This duct leads sea water from an opening in an underwater vehicle's hull to a drive thruster, and helps to hold that thruster on the frame. Measure from the thruster's centre, forward along its axis, which rises 16° toward the bow: the nozzle, 78 mm inside, ends at 25 mm in a mouth that flares to 84 mm over its last 11 mm, and the hull's skin crosses the axis at about 200 mm, at a slant. The thruster's foot lies 52 mm above the axis, with four M3 threads on a 19 mm square and a 6 mm cable at its centre; this duct may use the forward two threads, and a second duct behind takes the others, with its own frame screw 42 mm aft of the centre. The frame offers an M5 hole 42 mm forward and 66 mm inboard, where its top face lies 10 mm below the axis. Thrust is 40 N, shared by both ducts, and the hull's upper skin must lift off past this one. Six a year.

A slanted tube with two mounting faces at odd angles would need several set-ups or a costly mould. At six a year I print it in PA12 and spray it.

The bore is 78 mm, like the nozzle's throat, and the wall 3 mm. The nozzle's mouth is 84 mm, so a groove 3 mm deep stays at the joint and runs out over 11 mm. Taken as a sudden widening, it costs (1 - 78²/84²)² = 2% of the flow's dynamic pressure, which I accept. The tube starts 0.3 mm clear of the nozzle, so the foot alone locates the thruster. Its far end follows the hull, 1 mm inside the skin, which leaves the skin free to lift off.

A 6 mm tab covers the forward half of the foot, with two M3 holes and half of an 8 mm cable hole. A web ties it down to the tube. An 8 mm lug reaches inboard to the frame's M5 hole.

Thrust acts 66 mm outboard of the frame screws: 40 x 0.066 = 2.6 Nm. With the second duct's screw about 81 mm away, each lug takes some 33 N sideways, which is little for an M5 screw in nylon.

CAD program (build123d, mm):

```python
"""Right fore inlet, right as seen from ahead.

Drawn in the vehicle's place: x points outboard, the bow to -y, and z up.
The thruster's centre lies at (296.9, -114.6, 113.5).
"""

import functools
import math
from build123d import *

CROWN_Z = 316
SEAM_Z = 120
DRAFT = 4
LIP_Z, KEEL_Z, WALL = 124, 24, 2.9  # lower shell's lip and floor, and the wall as formed
RIBS = [
    (0, -125, 0, -166, 316, 0, -270, 281, 0, -380, 256, 0, -392, 88),
    (10, -125, 16, -165, 315, 24, -268, 276, 28, -378, 251, 32, -391, 88),
    (20, -125, 34, -162, 314, 52, -262, 254, 58, -366, 196, 66, -386, 88),
    (34, -124, 62, -152, 313, 90, -252, 248, 108, -352, 180, 120, -372, 88),
    (50, -120, 104, -136, 312, 145, -228, 246, 178, -320, 178, 190, -338, 88),
    (64, -112, 138, -114, 310, 195, -195, 246, 240, -282, 198, 252, -298, 88),
    (73, -98, 154, -86, 308, 232, -155, 246, 294, -252, 202, 308, -262, 76),
    (78, -75, 162, -56, 306, 260, -108, 243, 330, -170, 190, 350, -180, 62),
    (78, -50, 166, -28, 304, 275, -62, 236, 364, -100, 176, 388, -106, 58),
    (78, -30, 167, -5, 303, 280, -25, 228, 386, -46, 168, 408, -46, 64),
    (78, -12, 167, 15, 302, 272, 8, 222, 360, 0, 172, 376, 6, 72),
    (78, 5, 166, 35, 301, 254, 40, 210, 320, 42, 172, 334, 50, 80),
    (78, 22, 165, 55, 300, 234, 72, 196, 292, 75, 164, 305, 79, 84),
    (78, 40, 164, 78, 300, 226, 108, 190, 302, 114, 168, 315, 107, 86),
    (78, 58, 163, 100, 300, 230, 156, 224, 340, 166, 214, 354, 155, 88),
    (78, 76, 161, 122, 300, 236, 186, 234, 386, 200, 213, 404, 196, 88),
    (78, 95, 156, 145, 300, 232, 217, 233, 360, 262, 215, 378, 266, 88),
    (77, 115, 146, 166, 301, 215, 245, 230, 324, 320, 215, 340, 332, 88),
    (72, 135, 132, 184, 302, 188, 263, 226, 288, 354, 215, 300, 368, 88),
    (62, 152, 113, 197, 304, 150, 276, 220, 213, 356, 212, 218, 370, 86),
    (48, 163, 88, 204, 308, 112, 290, 226, 136, 364, 178, 154, 376, 78),
    (34, 168, 62, 208, 312, 80, 312, 260, 104, 430, 228, 130, 436, 64),
    (17, 170, 32, 210, 314, 42, 322, 288, 54, 446, 278, 68, 460, 52),
    (0, 170, 0, 210, 315, 0, 324, 292, 0, 446, 286, 0, 460, 48),
]
DUCT_D = 78
LINER = 3
TUNNELS = {True: ((236, -302, 170), 18, 16, 205), False: ((352, 175, 166), -22, 0, 70)}
NOZZLE_L = 50
FOOT_R = 52
FOOT_PITCH = 19
FOOT_HOLES = [(a * FOOT_PITCH / 2, b * FOOT_PITCH / 2) for b in (1, -1) for a in (1, -1)]
TAB, LUG_T, LUG_OUT, LUG_ALONG = 6, 8, 66, 42
PLATE_Z = 103
PLATE_T = 12
DECK_Z = PLATE_Z + PLATE_T
ARRAY_AT = (174, 110, 44)
ARRAY_DIP = 25
RECESS_L, RECESS_Z, RECESS_R, RECESS_EDGE = 282, 56, 6, 10  # its recess in the belly: length and height of the roof, inner and outer radius
CLEAR = {3: 3.4, 4: 4.5, 5: 5.5, 6: 6.6, 8: 9}
UP = (0, 0, 1)
AFT = (0, 1, 0)
ON, UNDER = (Align.CENTER, Align.CENTER, Align.MIN), (Align.CENTER, Align.CENTER, Align.MAX)


def seat(at, out=UP):
    """A place on a face: z points out of it."""
    return Plane(tuple(at), z_dir=tuple(out)).location


def bore(places, d, depth):
    with Locations(*places):
        Cylinder(d / 2, depth, align=UNDER, mode=Mode.SUBTRACT)


def outline(points):
    """A sketch region through corners, whichever way round they run."""
    area = sum(a[0] * b[1] - a[1] * b[0] for a, b in zip(points, [*points[1:], points[0]]))
    Polygon(*(points if area > 0 else points[::-1]), align=None)


def tunnel(fore, side=1):
    """The plane at a tunnel's forward mouth: z runs aft along it, and x points to the thruster's foot."""
    (x, y, z), toe, dip, _ = TUNNELS[fore]
    return Plane(Pos(side * x, y, z) * Rot(0, 0, -side * toe) * Rot(-dip, 0, 0) * Plane((0, 0, 0), UP if fore else (-side, 0, 0), AFT).location)


def drive_place(fore, side=1):
    return tunnel(fore, side).offset(TUNNELS[fore][3]).location * Rot(180, 0, 0)


def lug_place(fore, way):
    """Where a right-hand tunnel liner is screwed down; x points inboard, and way is 1 for the inlet."""
    at = (drive_place(fore) * Pos(0, 0, way * LUG_ALONG)).position
    return Pos(at.X, at.Y, DECK_Z) * Rot(0, 0, 180 - TUNNELS[fore][1]) * Pos(LUG_OUT, 0, 0)


def fair(points, t):
    """The point at t, from 0 to len(points) - 1, on the fair curve (a cubic B-spline) of a control polygon."""
    p = [points[0] * 2 - points[1], *points, points[-1] * 2 - points[-2]]
    k = min(max(int(t), 0), len(points) - 2)
    s = t - k
    weights = ((1 - s) ** 3, 3 * s**3 - 6 * s * s + 4, 1 + 3 * s + 3 * s * s - 3 * s**3, s**3)
    return sum((q * (w / 6) for q, w in zip(p[k:k + 4], weights)), Vector())


def flipped(points):
    return [Vector(-p.X, p.Y, p.Z) for p in points]


@functools.cache
def net(upper):
    """Control polygons of a shell's ribs, from its flat to its rim, with a mirrored rib beyond each end."""
    rims = [Vector(*r[11:13]) for r in RIBS]
    rims = [*flipped(rims[1:2]), *rims, *flipped(rims[-2:-1])]
    ribs, lean = [], math.tan(math.radians(DRAFT))
    for r, before, rim, after in zip(RIBS, rims, rims[1:], rims[2:]):
        inward = Vector(UP).cross(after - before).normalized()
        edge = lambda inset, z: rim + inward * inset + Vector(0, 0, z)
        if upper:
            crown, knuckle, slope, shoulder = Vector(*r[:2], CROWN_Z), Vector(*r[2:5]), Vector(*r[5:8]), Vector(*r[8:11])
            skirt = [edge(h * lean, SEAM_Z + h) for h in ((shoulder.Z - SEAM_Z) * 0.65, (shoulder.Z - SEAM_Z) * 0.35, 8, -8)]
            ribs.append([crown, crown * 0.4 + Vector(*r[2:4], CROWN_Z) * 0.6, knuckle, knuckle * 0.7 + slope * 0.3, slope, slope * 0.4 + shoulder * 0.6, shoulder, *skirt])
        else:  # the underside
            keel, chine = Vector(r[0] * 1.7, r[1] * 1.7, KEEL_Z), edge(28, r[13])
            floor = Vector(chine.X, chine.Y, KEEL_Z) - keel
            ribs.append([keel, keel + floor * 0.15, keel + floor * 0.35 + Vector(0, 0, 4), chine, edge(6.5, 108), edge(5, LIP_Z - 2), edge(4, LIP_Z + 10)])
    return [flipped(ribs[1]), *ribs, flipped(ribs[-2])]


@functools.cache
def rib(upper, u):
    return [fair(row, u + 1) for row in zip(*net(upper))]


@functools.cache
def skin(upper, u, v):
    """A shell's point and outward normal: u counts the ribs from the bow, v the rows from the flat."""
    at = fair(rib(upper, u), v)
    normal = (fair(rib(upper, u), v + 0.001) - at).cross(fair(rib(upper, u + 0.001), v) - fair(rib(upper, u - 0.001), v)).normalized()
    return at, (normal if v else Vector(UP)) * (1 if upper else -1)


def array_recess(depth):
    """The room of the right-hand side-scan array, grown by depth. Its wall leans by the array's dip, and its ends are ramps of 45 degrees."""
    (x, y, z), top, dip = ARRAY_AT, RECESS_Z - RECESS_R, math.radians(ARRAY_DIP)
    wall = lambda high: (x + RECESS_R / math.cos(dip) + (high - z) * math.tan(dip), high)
    half = RECESS_L / 2 - RECESS_R
    with BuildPart(mode=Mode.PRIVATE) as room:
        with BuildSketch(Plane.XZ.offset(-y)):
            outline([wall(0), wall(top), (400, top), (400, 0)])
        extrude(amount=RECESS_L, both=True)
        with BuildSketch(Plane.YZ):
            outline([(y - half - top, 0), (y - half, top), (y + half, top), (y + half + top, 0)])
        extrude(amount=450, mode=Mode.INTERSECT)
        offset(amount=RECESS_R + depth)
    return room.part


@functools.cache
def hull(upper, depth=0.0):
    """The solid within a shell's outer face, or within the face that lies depth under it."""
    stations, rows, wires = list(range(3 * len(RIBS) - 2)), 4 * (len(net(upper)[0]) - 1), []
    for k in range(rows + 1):
        half = [at - normal * depth for at, normal in (skin(upper, u / 3, k / 4) for u in stations)]
        half = [Vector(p.X * (0 < u < stations[-1]), p.Y, p.Z if k < rows else net(upper)[0][-1].Z) for u, p in enumerate(half)]
        ways = [Vector(half[1].X, 0, 0), Vector(-half[-2].X, 0, 0)]
        wires.append(Wire([Edge.make_spline(half, ways, parameters=stations, scale=False), Edge.make_spline(flipped(half[::-1]), ways[::-1], parameters=stations, scale=False)]))
    if upper:
        return Solid.make_loft(wires)
    with BuildPart(mode=Mode.PRIVATE) as belly:
        add(Solid.make_loft(wires))
        recess = array_recess(depth)
        add([recess, recess.mirror(Plane.YZ)], mode=Mode.SUBTRACT)
        fillet([edge for face in belly.faces() for wire in face.inner_wires() for edge in wire.edges()], RECESS_EDGE - depth)
    return belly.part.solid()


@functools.cache
def flooded_room():
    """What lies a millimetre within both shells."""
    halves = [split(hull(upper, WALL + 1), Plane.XY.offset(LIP_Z + 1), Keep.TOP if upper else Keep.BOTTOM, Mode.PRIVATE) for upper in (True, False)]
    return halves[0] + halves[1]


@functools.cache
def tunnel_liner(fore, way):
    """A right-hand tunnel's inlet (way 1) or outlet: a tube with a tab for half of the thruster's foot, and a lug for the frame."""
    place, start = drive_place(fore), NOZZLE_L / 2 + 0.3
    with BuildPart() as liner:
        with BuildSketch(Plane(place).offset(way * start)):
            Circle(DUCT_D / 2 + LINER)
        extrude(amount=way * 270)
        add(flooded_room(), mode=Mode.INTERSECT)
        with BuildSketch(Plane(place * Rot(90, 0, 0))):  # tab and web
            outline([(FOOT_R, way * 0.3), (FOOT_R + TAB, way * 0.3), (FOOT_R + TAB, way * 40), (34, way * 56), (34, way * start), (FOOT_R, way * start)])
        extrude(amount=16, both=True)
        with BuildSketch(Plane(lug_place(fore, way))):  # lug
            SlotCenterToCenter(2 * (LUG_OUT - 30), 20)
            Rectangle(100, 30, align=(Align.MIN, Align.CENTER), mode=Mode.SUBTRACT)
            Circle(10)
        extrude(amount=LUG_T)
        if not fore:
            with Locations(lug_place(fore, way) * Pos(18 - LUG_OUT, 0, 0)):
                Box(36, 20, 40, align=ON)
        bore([place * Pos(0, 0, 300)], DUCT_D, 600)
        bore([lug_place(fore, way) * Pos(0, 0, LUG_T)], CLEAR[5], LUG_T)
        bore([place * seat((FOOT_R + TAB, y, z), (1, 0, 0)) for y, z in FOOT_HOLES], CLEAR[3], TAB)
        bore([place * seat((FOOT_R + TAB, 0, 0), (1, 0, 0))], 8, TAB)
    return liner.part


result = tunnel_liner(True, 1)
```
